A mains battery charger has two power semiconductors standing upright on its circuit board. Each needs a cooler that also holds it up.

- Heat: 4.5 W from the transistor, 3 W from the rectifier. One design must serve both. A small fan draws air through the enclosure; room air reaches 40 °C.
- Semiconductor: its flat, electrically insulated back is 15.5 mm wide and reaches from 4 to 25 mm above the board. A 3.4 mm hole for an M3 screw lies on its centreline, 19 mm above the board.
- Board: 1.6 mm thick, with two 3.2 mm holes for M3 screws from below. They are 22 mm apart, symmetrical about that centreline, and 3 mm behind the plane of the semiconductor's back.
- Room: at the transistor, another component stands 19 mm behind that plane. At the rectifier, the fan is 17.8 mm to one side of the centreline. Stay under 42 mm above the board, as mains leads pass overhead.
- Quantity: 8,000 a year.

The worse case is 4.5 W, so I size for the transistor and use the same piece behind the rectifier.

A finned aluminium extrusion, 6063-T6, conducts well and needs only sawing, drilling and tapping. The profile runs upright, so a 40 mm saw cut also makes the foot that stands on the board.

The section is 30 mm wide and 14 mm deep, which leaves 5 mm to the component behind and 2.8 mm to the fan. Six fins, 8 mm long and 2 mm thick, bring the cooled surface to about 53 cm², against 17 cm² for the bare base. Assuming 25 W/m²K in moving air, 4.5 / (25 x 0.0053) gives a rise of 34 K, to be tested.

The base is 6 mm thick. That leaves 1.5 mm of metal on each side of the M3 foot threads, which are 8 mm deep. The semiconductor's M3 thread goes right through the base and comes out in the 3.6 mm gap between the middle fins, so no fin has to be cut.

The part in build123d (millimetres):

```python
"""Heat sink."""

from build123d import *

DEPTH = 375
T = 1.2
M3 = 3
COOLER_W, COOLER_H, COOLER_BASE, COOLER_HOLES, TAP_DEPTH = 30, 40, 6, 22, 8
FINS, FIN_L, FIN_T = 6, 8, 2
CHIP_HOLE_Z = 19
UNDER = (Align.CENTER, Align.CENTER, Align.MAX)
BOTH = (-1, 1)
LEFT = (-1, 0, 0)
AFT = (0, 1, 0)


def rear(x, z, y=DEPTH):
    return Plane((x, y, z), x_dir=LEFT, z_dir=AFT).location


COOLER_FEET = [Pos(hand * COOLER_HOLES / 2, COOLER_BASE / 2) for hand in BOTH]


def holes(places, d, depth=T):
    with Locations(places):
        Cylinder(d / 2, depth, align=UNDER, mode=Mode.SUBTRACT)


def cooler_section():
    with BuildSketch() as section:
        Rectangle(COOLER_W, COOLER_BASE, align=(Align.CENTER, Align.MIN))
        with GridLocations((COOLER_W - FIN_T) / (FINS - 1), 0, FINS, 1):
            Rectangle(FIN_T, COOLER_BASE + FIN_L, align=(Align.CENTER, Align.MIN))
        fillet(section.vertices(), 0.6)
    return section.sketch


with BuildPart() as sink:
    extrude(cooler_section(), amount=COOLER_H)
    holes([foot * Pos(0, 0, TAP_DEPTH) for foot in COOLER_FEET], M3, TAP_DEPTH)
    holes([foot * Pos(0, 0, TAP_DEPTH + 2) for foot in COOLER_FEET], 2.5, 2)
    holes(rear(0, CHIP_HOLE_Z, COOLER_BASE + 1), M3, COOLER_BASE + 1)

result = sink.part
```
